- Lower frame plate of a small quadcopter. It ties four arms together, spreads the battery's current and carries a kit box beneath.
- Datum: plate centre, x forward.
- Arms at 45, 135, 225 and 315 degrees. Each stands on feet 54 to 64 mm out and has two M2.5 inserts, 4 mm long, at 59 mm out and 13 mm to either side. The screws are M2.5 x 6, from below.
- Each arm pulls outward with up to 30 N.
- Battery leads, 12 AWG, arrive at (-3, -49.5) and (10, -49.5) with 42 A. Two 16 AWG leads per arm end 42 mm out, 4.5 mm to either side.
- Box straps, 10 x 1.2 mm, go down into box slots centred at x = -59 and 68, y = ±22.5, and pull 7 N in all.
- Taped on top: a flight controller, 46 x 34 mm, at the centre; a power module from x = 42 to 62; a lamp from x = 74.5 to 81.5.
- Soldered on top: a 60 A surface-mount fuse, 7.4 x 5.8 mm, at (-15, -48), between the battery's plus lead and all that it feeds; the power module's two supply leads, plus at (51, 16) and minus at (57, 16).
- Dry outdoor use; 1,000 a year.

The plate must be both structure and conductor, so I make it as a circuit board: FR4 with heavy copper on both faces, drilled and routed on the board line. That saves a wiring harness. The plus copper is parted under the fuse, so that all the battery's current passes through it. The fuse and the module's leads sit on surface pads and need no holes.

It is 2 mm thick. A 6 mm screw then leaves 4 mm in the insert, its full length. At 15 N per screw the hole bears 15 / (2.5 x 2) = 3 MPa.

The slanting edges lie 65 mm from the centre, just beyond the arms' feet. Two tabs, 56 mm wide, run out to x = ±90 for the lamp and the straps. Their slots are 35 x 3.5 mm, so the rear strap can shift along x to suit the box. The front strap crosses the plate between the power module and the lamp, which stand 12.5 mm apart, so it has only 2.5 mm of play.

Frame holes are 2.7 mm. Leads drop through holes of 2.6 mm for the battery and 1.6 mm for the arms, and are soldered from the open underside. A 30 mm centre hole and eight windows take out material between the lead holes.

The model, in build123d:

```python
"""Bottom plate. The bottom plate is the power distribution board."""

import math
from build123d import *

PLATE_T = 2
PLATE_HALF, TAB_HALF, TAB_W = 55, 90, 56
TAB_SLOT, TAB_SLOT_AT = (35, 3.5), (69, 22.5)
CENTRE_HOLE = 30
BOTTOM_WINDOWS = [(24, 22, 5), (36.5, 26, 7)]  # distance, length, width
POST_X = 59
LOWER_Y = 13
FRAME_HOLE = 2.7  # for M2.5
LOWER_HOLES = [(POST_X, LOWER_Y), (POST_X, -LOWER_Y)]
ESC_PAD = (42, 4.5)  # along and across each arm
BATTERY_PADS = {"plus": (-3, -49.5), "minus": (10, -49.5)}
BATTERY_DRILL, ESC_DRILL = 2.6, 1.6  # plated holes for the leads
ARM_ANGLES = (315, 135, 45, 225)  # front right, rear left, front left, rear right


def turn(x, y, angle):
    """The point x, y turned about the origin."""
    c, s = math.cos(math.radians(angle)), math.sin(math.radians(angle))
    return x * c - y * s, x * s + y * c


reach = (POST_X + 6) * math.sqrt(2)
quarter = [(TAB_HALF, TAB_W / 2), (reach - TAB_W / 2, TAB_W / 2), (reach - PLATE_HALF, PLATE_HALF)]
half = [*quarter, *[(-x, y) for x, y in quarter[::-1]]]
with BuildPart() as plate:
    with BuildSketch() as shape:
        Polygon(*half, *[(-x, -y) for x, y in half], align=None)
        fillet(shape.vertices(), 3)
        Circle(CENTRE_HOLE / 2, mode=Mode.SUBTRACT)
        for distance, length, width in BOTTOM_WINDOWS:
            with PolarLocations(distance, 4):
                RectangleRounded(width, length, 1.5, mode=Mode.SUBTRACT)
        with GridLocations(2 * TAB_SLOT_AT[0], 2 * TAB_SLOT_AT[1], 2, 2):
            SlotOverall(*TAB_SLOT, mode=Mode.SUBTRACT)
    extrude(amount=PLATE_T)
    with Locations(*[turn(x, y, a) for a in ARM_ANGLES for x, y in LOWER_HOLES]):
        Hole(FRAME_HOLE / 2)
    with Locations(*BATTERY_PADS.values()):
        Hole(BATTERY_DRILL / 2)
    with Locations(*[turn(ESC_PAD[0], side * ESC_PAD[1], a) for a in ARM_ANGLES for side in (1, -1)]):
        Hole(ESC_DRILL / 2)

result = plate.part
```
